A small belt pulley must grip the plain 19 mm shaft of a servo motor, without a key, at up to 4.78 N m and 3,000 rpm. The pulley's hub is 20.98 mm outside and 12 mm long, with a wall of 1 mm slit into four, and this part squeezes it from outside. Counting from the hub's open end, the motor's pilot stands 1 mm before it, and at 12 mm lies a loose belt flange, 30 mm outside, which the part must hold against the pulley's teeth; beyond 25 mm diameter the flange's rim leans 0.5 mm back toward the part. All of it turns inside a 48 mm opening, in a closed box at 5 to 40 °C; it is tightened before the motor is fitted, and 400 a year are needed.

The hub is thin and slit, so it closes easily, and the ring supplies the force. It is turned in C45, with a 21 mm bore and 40 mm outside, slit once by 1 mm and drawn together by one M4 screw.

At 4 N m, which takes a screw of class 10.9 or higher, it pulls with about 4 / (0.2 x 0.004) = 5 kN. Counting only that squeeze, with friction of 0.15, the grip is 0.15 x 5,000 x 0.019 = 14 N m, about three times what is asked. The screw has some 10 mm of thread in the steel.

The ring is 11 mm wide, which leaves 1.5 mm beside the 8 mm counterbore for the screw's head. The head's corner sweeps a radius of about 22 mm, inside the opening's 24.

A boss of 24 mm diameter stands 1 mm further and presses on the flat part of the flange, so the leaning rim stays clear of the ring.

Slit and screw hole make one side lighter. A 5.5 mm hole opposite balances it at 3,000 rpm. The ring is blackened against rust.

The model, in OpenSCAD:

```openscad
// Clamp ring.  Its boss keeps the inner flange against the teeth, and the hole opposite the screw balances it.

$fn = 96;

CLEAR = 4.5;
COUNTERBORE = 8;
SMALL_FLANGE = 21;
HUB_RING_D = 40;
HUB_RING_WIDTH = 11;
HUB_RING_BOSS = 24;
HUB_RING_LENGTH = 12;
HUB_SCREW_D = 4;
HUB_SCREW_AT = [14.5, 9, HUB_RING_WIDTH / 2];
HUB_SLIT = 1;
BALANCE_D = 5.5;
BALANCE_X = -15;
eps = 0.01;

// A body of revolution about z, from [diameter, z] pairs.
module turned(outline) {
    rotate_extrude()
        polygon([for (p = outline) [p[0] / 2, p[1]]]);
}

// The screw's hole, from the +y side: counterbore, clearance, then thread.
module screw_hole() {
    translate([HUB_SCREW_AT[0], HUB_RING_D / 2, HUB_SCREW_AT[2]])
        rotate([90, 0, 0]) {
            cylinder(d = CLEAR, h = HUB_RING_D / 2);
            cylinder(d = COUNTERBORE, h = HUB_RING_D / 2 - HUB_SCREW_AT[1]);
            cylinder(d = HUB_SCREW_D, h = HUB_RING_D);
        }
}

difference() {
    turned([
        [SMALL_FLANGE, 0],
        [HUB_RING_D, 0],
        [HUB_RING_D, HUB_RING_WIDTH],
        [HUB_RING_BOSS, HUB_RING_WIDTH],
        [HUB_RING_BOSS, HUB_RING_LENGTH],
        [SMALL_FLANGE, HUB_RING_LENGTH]
    ]);

    // slit
    translate([0, -HUB_SLIT / 2, -eps])
        cube([HUB_RING_D, HUB_SLIT, HUB_RING_LENGTH + 2 * eps]);

    screw_hole();

    // balance hole
    translate([BALANCE_X, 0, -eps])
        cylinder(d = BALANCE_D, h = HUB_RING_WIDTH + 2 * eps);
}
```
